Make the support under a soft forearm pad on a walking trainer's armrest.

1. The foam pad is 184 mm long and 100 mm wide with corners of about 32 mm radius. It is glued to the support. In the middle of its underside is a recess of 30 x 40 mm, 3 mm deep.
2. Below is a clamp with a flat seat, 52 mm along the pad and 42 mm across. It has four M4 threads, 9 mm each way along and 14 mm each way across from the pad's middle.
3. The patient may put 400 N on one pad, even at its end.
4. No edge may show or scratch beside the foam.
5. 400 are needed a year, for indoor use.

The foam needs an even backing for its glue, so a flat plate is enough. I cut it by laser from 5052 sheet. It is 180 x 96 mm with 30 mm corners, which keeps its edge 2 mm inside the foam all round. Tumbling takes off the sharp edge, and anodising stands up to cleaning.

The thickness follows from the overhang. From the end of the clamp's seat to the end of the plate is 64 mm. With the whole 400 N there, the bending stress in 3.04 mm sheet would be 400 x 64 / (96 x 3.04² / 6) = 173 MPa if the whole width shared it evenly. 5052-H32 typically yields at about 190 MPa, but only about 160 MPa is guaranteed, and the seat holds just the middle 42 mm, where the stress is higher. An arm spread along the pad gives far less. But with the full load at its end, a plate of 3.04 mm could stay bent. So this one is 5 mm thick: even if the 42 mm over the seat carried everything, the stress would then be 400 x 64 / (42 x 5² / 6) = 146 MPa.

Four 4.5 mm holes take M4 x 12 button-head screws, whose heads lie in the foam's recess. They reach 7 mm into the clamp's threads.

The model, in OpenSCAD:

```openscad
// Pad plate.

$fn = 96;

PAD_L = 184;
PAD_W = 100;
PAD_SCREWS = [for (x = [-9, 9], y = [-14, 14]) [x, y]];
PAD_PLATE_T = 5;  // 3.04 could stay bent under 400 N at the pad's end
PAD_PLATE_R = 30;
EDGE_GAP = 2;
CLEAR_M4 = 4.5;
eps = 0.01;

module rounded_rectangle(size, r) {
    offset(r = r)
        square([size[0] - 2 * r, size[1] - 2 * r], center = true);
}

module pad_plate() {
    difference() {
        linear_extrude(PAD_PLATE_T)
            rounded_rectangle([PAD_L - 2 * EDGE_GAP, PAD_W - 2 * EDGE_GAP], PAD_PLATE_R);
        for (p = PAD_SCREWS)
            translate([p[0], p[1], -eps])
                cylinder(d = CLEAR_M4, h = PAD_PLATE_T + 2 * eps);
    }
}

pad_plate();
```
